In a household main circuit breaker, the switching arc is driven upwards into a chute, where a row of these plates splits it.

- Thirteen plates stand between two runners whose faces are 18.7 mm apart, and form 14 equal gaps. At about 30 V a gap, the arc voltage must exceed the supply's crest of 325 V.
- Two insulating side sheets, 14.2 mm apart and 0.5 mm thick, carry the plates. For each plate, each sheet has two slots 0.6 mm wide and 2.92 mm high, centred 3.5 and 13 mm above its lower edge. Nothing may project outside the sheets.
- Ribs limit the height to between 0.1 mm below that edge and 25.1 mm above it.
- The arc arrives from below at mid-width and must be drawn in. The prospective fault is 25 kA.
- The pack must hold together before it goes into the housing.
- 2,340,000 plates are needed a year.

The plate has to attract the arc as well as divide it, so it is steel: the arc's own field pulls it towards magnetic metal.

- **Notch.** A V in the lower edge, 8 mm wide at the mouth and 8.6 mm deep, stands over the arriving arc and draws it up between the two legs. Its root is rounded to 0.8 mm.
- **Thickness.** At 0.6 mm the plate fills its slots and leaves (18.7 - 13 x 0.6) / 14 = 0.78 mm a gap. Fourteen gaps at 30 V give 420 V, above the 325 V crest. Behaviour at 25 kA has to be tested.
- **Tabs.** Two on each side are 3 mm high in slots of 2.92 mm, so they press in and hold the pack without other fixings. They project 0.5 mm and end flush with the sheets.
- **Making.** At over two million a year, a flat blank without bends suits a stamping die. Nickel plating, 3 micrometres thick, protects it from rust.

The part in FreeCAD (millimetres):

```python
"""Arc plate."""

import FreeCAD as App
import Part
from FreeCAD import Vector

PLAY = 0.1
INNER = 11.7
EDGE = INNER - PLAY
MAIN_X = -4
CHUTE_Z = (73, 98)
PLATE_T = 0.6
CHUTE_W = 2 * (EDGE + MAIN_X)
CHUTE_H = CHUTE_Z[1] - CHUTE_Z[0]
CHEEK_T, TAB, TABS = 0.5, 3, (3.5, 13)

blank = Part.makeBox(CHUTE_W - 2 * CHEEK_T, PLATE_T, CHUTE_H,
                     Vector(CHEEK_T - CHUTE_W / 2, -PLATE_T / 2, 0))
tabs = [Part.makeBox(CHUTE_W, PLATE_T, TAB,
                     Vector(-CHUTE_W / 2, -PLATE_T / 2, z - TAB / 2))
        for z in TABS]
plate = blank.multiFuse(tabs).removeSplitter()

# Triangular notch with a rounded tip
y = -PLATE_T / 2
outline = Part.makePolygon([Vector(-4, y, 0), Vector(4, y, 0),
                            Vector(0, y, 10), Vector(-4, y, 0)])
notch = Part.Face(outline).extrude(Vector(0, PLATE_T, 0))
tip = [e for e in notch.Edges if e.CenterOfMass.z > 9.9]
notch = notch.makeFillet(0.8, tip)

result = plate.cut(notch)
Part.show(result)
```
